A conveyor's belt is tightened by an M10 bolt in each side rail, and this part closes the rail's end and gives the bolt's head something to pull against. The rail's end face is 40 × 80 mm with R3 corners, has two M8 threads 20 mm above and below its centre, and is hollow round the centre, where the bolt passes; the belt pulls the bolt into the rail with 700 N. It sits at the end of a cart, about 360 mm above the floor, where hands and sleeves pass as totes are lifted off, and 400 a year are needed.

The belt's pull presses the plate on to the rail's end, so the two M8 screws only keep it in place. What has to be right is the bending over the hollow centre.

I take 5 mm 5052-H32. Even if it rested only at the two screws, 40 mm apart, 700 N at the middle would give 7 N m. Beside the bolt's hole 29 mm of width is left, with a modulus of 121 mm³, so the stress is 58 MPa, well inside what this sheet stands.

The outline copies the rail, 40 × 80 mm with R3 corners, and no edge sticks out to catch a sleeve. There are three holes: 9 mm for the M8 screws and 11 mm for the bolt. It is a flat part, laser-cut with no bends, then tumbled to take off the sharp edges and anodised.

CAD program (OpenSCAD, mm):

```openscad
// Tension plate.

$fn = 96;

// ISO 273 medium
CLEAR_M8 = 9;
CLEAR_M10 = 11;
PROFILE = 40;
PROFILE_R = 3;
END_PLATE_T = 5;

eps = 0.01;

module end_plate() {
    linear_extrude(END_PLATE_T)
        difference() {
            offset(r = PROFILE_R)
                offset(delta = -PROFILE_R)
                    square([PROFILE, 2 * PROFILE], center = true);
            for (y = [-PROFILE / 2, PROFILE / 2])
                translate([0, y])
                    circle(d = CLEAR_M8);
        }
}

difference() {
    end_plate();
    translate([0, 0, -eps])
        cylinder(d = CLEAR_M10, h = END_PLATE_T + 2 * eps);
}
```
